Design the part that keeps a toy quadcopter's cell in place and its flight board down. Datum: craft centre at table level, z up, nose to -y; mm.

The cell is 25 wide, 8.5 to 9 thick and up to 41.5 long. It lies lengthwise on top and is swapped from the rear without tools. Two foam strips, 18 x 3.4 x 2, press on it.

Below is a square tray, 39.2 inside, floor grid at z 16.9. At ±x it has ledges 10.2 wide with noses at x ±18.7 and undersides at z 16.4, open below. Ribs centre you at ±18.7 on all sides; another, 1.2 wide, stands at x 0 from y 17 to the rear wall, up to z 18.7.

The board's top is at z 20.9. Press it at (±8.6, ±11.2) through foam squeezed to 2.2. Its 8 wide diagonal arms carry sockets from radius 22.8. Leads leave rearward within x ±6.

A thumb pushes on the cell with 30 N. Two-part mould only; 50,000 a year.

An ABS cap, 37 mm square with its corners cut to 37.8 mm across, clears the motor sockets. Its corner walls stop at z 22.5, above the board's arms.

The cell lies on a deck at z 27.7 under two bridges. They leave 10.3 mm, so a 9 mm cell squeezes the 2 mm strips to 1.3 mm and an 8.5 mm one still touches them. Core blades form the bridges through windows in the deck, so no slide is needed. A ramp at each bridge's rear edge leads the cell past the foam.

A 1.8 mm lip stops the cell's nose and a sprung tongue rises 1.5 mm behind it. Pressing the tongue flat strains it by about 2 %, which needs a cycling test.

Hooks 9 mm wide in the side walls bend 0.6 mm over 9.6 mm to pass the ledges, a strain of 1.2 %. Ribs 2.8 mm deep stiffen the deck, and four bosses press the foam. The rear notch passes the leads and fits over the tray's rib, so the cap latches one way only.

CAD program (FreeCAD, mm):

```python
"""Battery holder."""

import FreeCAD as App
import Part
from FreeCAD import Vector
from math import radians, sqrt, tan

DRAFT = 1
SLOPE = tan(radians(DRAFT))
WALL, INSIDE_R = 1.0, 0.4
FIT = 0.2  # clearance between mouldings, each of which holds 0.1
BELLY_Z, ARM_Z = 14.9, 19.7  # underside and top of the tray
PLATE = 1.2
FLOOR_Z = BELLY_Z + PLATE
LEG_DRAFT = 0.8
GRID_H = 0.8
CATCH_Z = 16.4  # underside of the tray's two ledges, at ±x
CUSHION_GAP = 2.2
HOLDER_W, HOLDER_DIAGONAL, DECK_Z = 37, 37.8, 27.7
HOLDER_Z, SKIRT_Z = FLOOR_Z + GRID_H + 0.3, 22.5  # it can be pushed 0.3 past its place, so that the hooks always catch
BRIDGE_Y, BRIDGE_W, BRIDGE_Z, BRIDGE_SPAN, BRIDGE_T, BRIDGE_R, BRIDGE_DRAFT = (-4.8, 5.6), 4.6, 39.2, 28.2, 1.2, 2, 2
SHIELD_H = 1.1  # a ramp under each bridge's rear edge leads the cell past the pad's glued edge
HOOK_W, HOOK_T, HOOK_SLIT, HOOK_ROOT_Z, BARB = 9, 1.2, 1.2, 26, 0.8
BOSS_X, BOSS_Y, BOSS_D = 8.6, 11.2, 4.4  # carry the cushions over the board's seats
BOSSES = [(sx * BOSS_X, sy * BOSS_Y) for sx in (-1, 1) for sy in (-1, 1)]
TIE_PITCH, TIE_H, GIRDER_X = 3.2, 2.8, 15.2  # ribs under the deck: two ties from hook to hook, and a girder behind each hook
NOTCH_W = 12  # way out for the leads, and room for the latch
STOP_W, STOP_H = 12, 1.8  # a low lip in front of the cell's nose takes it in a crash
LATCH_W, LATCH_TIP_W, LATCH_SLIT, LATCH_ROOT, LATCH_H, LATCH_RAMP = 7, 4.6, 1.1, 11, 1.5, 3  # a sprung tongue of the deck rises behind the cell
BOARD_T = 1.0
BOARD_Z = ARM_Z + FIT  # top of its four seats, which keep it clear of the other ribs
BOARD_TOP = BOARD_Z + BOARD_T
CELL_L = 41.5
CELL_FRONT = -20.5
CELL_REAR = CELL_FRONT + CELL_L
STOP_Y, LATCH_Y = CELL_FRONT - 0.3, CELL_REAR + 0.1


def prism(points, direction):
    """The closed polygon through the points, extruded."""
    return Part.Face(Part.makePolygon(points + points[:1])).extrude(direction)


def prism_x(profile, reach):
    """A profile of (y, z) points, extruded by reach to each side of x = 0."""
    return prism([Vector(-reach, y, z) for y, z in profile], Vector(2 * reach, 0, 0))


def prism_y(profile, reach):
    """A profile of (x, z) points, extruded by reach to each side of y = 0."""
    return prism([Vector(x, -reach, z) for x, z in profile], Vector(0, 2 * reach, 0))


def drafted_box(width, depth, x, y, low, high, draft):
    """A box centred on (x, y) whose four sides lean inwards from low to high."""
    a, b = width / 2, depth / 2
    lean = (high - low) * tan(radians(draft))
    box = Part.makeWedge(-a, low, -b, lean - b, lean - a, a, high, b, b - lean, a - lean)
    return box.rotated(Vector(0, 0, 0), Vector(1, 0, 0), 90).translated(Vector(x, y, 0))


def holder_body(inset=0.0):
    """The holder's octagonal cap as a solid; with an inset, the room inside it."""
    top = DECK_Z - min(inset, WALL)
    width, diagonal = HOLDER_W - 2 * inset, HOLDER_DIAGONAL - 2 * inset
    body = drafted_box(width, width, 0, 0, HOLDER_Z, top, DRAFT)
    turned = drafted_box(diagonal, diagonal, 0, 0, HOLDER_Z, top, DRAFT)
    body = body.common(turned.rotated(Vector(0, 0, 0), Vector(0, 0, 1), 45))
    edges = [e for e in body.Edges if e.CenterOfMass.z > HOLDER_Z + 1]
    if not inset:
        # The deck's four diagonal edges stay sharp
        edges = [e for e in edges if min(e.BoundBox.XLength, e.BoundBox.YLength) < 1]
    return body.makeFillet(INSIDE_R if inset else 0.6, edges)


def bridge_body(inset=0.0):
    """One bridge about y = 0 as a solid; with an inset, the room under it and its window in the deck."""
    low, top = DECK_Z - WALL - inset, BRIDGE_Z - inset
    half = BRIDGE_SPAN / 2 - inset
    foot, head = (half + (DECK_Z - z) * SLOPE for z in (low, top))
    arch = prism_y([(-foot, low), (foot, low), (head, top), (-head, top)], BRIDGE_W)
    shoulders = [e for e in arch.Edges if e.CenterOfMass.z > top - 0.1 and e.BoundBox.YLength > BRIDGE_W]
    arch = arch.makeFillet(BRIDGE_R - inset, shoulders)
    foot, head = (BRIDGE_W / 2 + (BRIDGE_Z - z) * tan(radians(BRIDGE_DRAFT)) for z in (low, top))
    return arch.common(prism_x([(-foot, low), (foot, low), (head, top), (-head, top)], BRIDGE_SPAN))


def bridge_room():
    """The room under one bridge about y = 0, less the ramp at its rear edge."""
    top, rear = BRIDGE_Z - BRIDGE_T, BRIDGE_W / 2 + BRIDGE_T * tan(radians(BRIDGE_DRAFT))
    front, low = rear - PLATE, top - SHIELD_H
    ramp = prism_x([(front, top), (front + 0.04, low), (front + 0.6, low), (rear + WALL, low + WALL),
                    (rear + WALL, top + WALL), (front, top + WALL)], BRIDGE_SPAN)
    return bridge_body(BRIDGE_T).cut(ramp)


half, ceiling = HOLDER_W / 2, DECK_Z - WALL
holder = holder_body().cut(holder_body(PLATE))
for y in BRIDGE_Y:
    holder = holder.fuse(bridge_body().translated(Vector(0, y, 0))).removeSplitter()
    holder = holder.cut(bridge_room().translated(Vector(0, y, 0)))

# The corner walls stop above the board's arms
corner = HOLDER_DIAGONAL / sqrt(2) - half - 0.6
for sx in (-1, 1):
    for sy in (-1, 1):
        holder = holder.cut(drafted_box(half, half, sx * (corner + half / 2), sy * (corner + half / 2), HOLDER_Z, SKIRT_Z, DRAFT))
holder = holder.cut(drafted_box(NOTCH_W, 4 * WALL, 0, half, HOLDER_Z, ceiling, DRAFT))

# The cell slides in from the rear, over the latch, as far as the lip; pressing the latch down lets it out
outer, shelf = STOP_Y - PLATE, DECK_Z - PLATE
stop = prism_x([(WALL / 2 - half, HOLDER_Z), (-half, HOLDER_Z), (-half - 0.1, shelf), (outer, shelf),
                (outer + 0.05, DECK_Z + STOP_H - 0.4), (outer + 0.4, DECK_Z + STOP_H),
                (STOP_Y - 0.05, DECK_Z + STOP_H), (STOP_Y, DECK_Z), (WALL - half, DECK_Z)], STOP_W / 2)
holder = holder.fuse(stop).removeSplitter()
slot_w = LATCH_W + 2 * LATCH_SLIT
slot = Part.makeBox(slot_w, HOLDER_W, WALL, Vector(-slot_w / 2, LATCH_ROOT, ceiling))
slot = slot.makeFillet(INSIDE_R, [e for e in slot.Edges if e.BoundBox.ZLength > WALL / 2])
holder = holder.cut(slot)
side = [(LATCH_W / 2, LATCH_ROOT), (LATCH_TIP_W / 2, LATCH_Y), (LATCH_TIP_W / 2, LATCH_Y + LATCH_RAMP)]
outline = side + [(-x, y) for x, y in side[::-1]]
tongue = prism([Vector(x, y, ceiling) for x, y in outline], Vector(0, 0, WALL))
latch = prism_x([(LATCH_Y, DECK_Z), (LATCH_Y + LATCH_RAMP, DECK_Z), (LATCH_Y + 0.5, DECK_Z + LATCH_H), (LATCH_Y, DECK_Z + LATCH_H)],
                LATCH_TIP_W / 2)
holder = holder.fuse(tongue).removeSplitter().fuse(latch).removeSplitter()

# A sprung hook in each side wall catches under a ledge of the tray; each takes 3.5 N at its barb to free, as the deck gives too, and bends by 1.2 % at most
inner = half - HOOK_T
hook = prism_y([(inner - (ceiling - BELLY_Z) * SLOPE, ceiling), (inner, BELLY_Z), (half + FIT / 2, BELLY_Z),
                (half + BARB, CATCH_Z - 0.2), (half + BARB, CATCH_Z), (half, CATCH_Z), (half, HOLDER_Z),
                (half - WALL / 2, ceiling)], HOOK_W / 2)
holder = holder.multiFuse([hook, hook.mirror(Vector(0, 0, 0), Vector(1, 0, 0))]).removeSplitter()
for sx in (-1, 1):
    for sy in (-1, 1):
        holder = holder.cut(drafted_box(4 * WALL, HOOK_SLIT, sx * half, sy * (HOOK_W + HOOK_SLIT) / 2, HOLDER_Z, HOOK_ROOT_Z, DRAFT / 2))

# Ribs keep the deck flat and the hooks upright under the cushions' push
middle = sum(BRIDGE_Y) / 2
ribs = []
for reach, low in ((GIRDER_X, ceiling - TIE_H), (half - HOOK_T / 2, HOOK_ROOT_Z)):
    for y in (middle - TIE_PITCH / 2, middle + TIE_PITCH / 2):
        ribs.append(Part.makeBox(2 * reach, PLATE, ceiling - low, Vector(-reach, y - PLATE / 2, low)))
span = HOLDER_DIAGONAL - WALL
limit = Part.makeBox(span, span, TIE_H, Vector(-span / 2, -span / 2, ceiling - TIE_H))
limit = limit.rotated(Vector(0, 0, 0), Vector(0, 0, 1), 45)
for x in (-GIRDER_X, GIRDER_X):
    girder = Part.makeBox(PLATE, HOLDER_W, TIE_H, Vector(x - PLATE / 2, -half, ceiling - TIE_H))
    ribs.append(girder.common(limit))
for rib in ribs:
    holder = holder.fuse(rib).removeSplitter()

# Four bosses, cored from above, carry the cushions that press the board on its seats and the hooks against their ledges
boss_z = BOARD_TOP + CUSHION_GAP
boss_h = ceiling - boss_z
lean = boss_h * tan(radians(LEG_DRAFT))
for x, y in BOSSES:
    boss = Part.makeCone(BOSS_D / 2 - lean, BOSS_D / 2, boss_h, Vector(x, y, boss_z))
    core = Part.makeCone(BOSS_D / 2 - WALL - lean, BOSS_D / 2 - WALL, boss_h, Vector(x, y, boss_z + WALL))
    holder = holder.fuse(boss).removeSplitter().cut(core)

result = holder.removeSplitter()
Part.show(result)
```
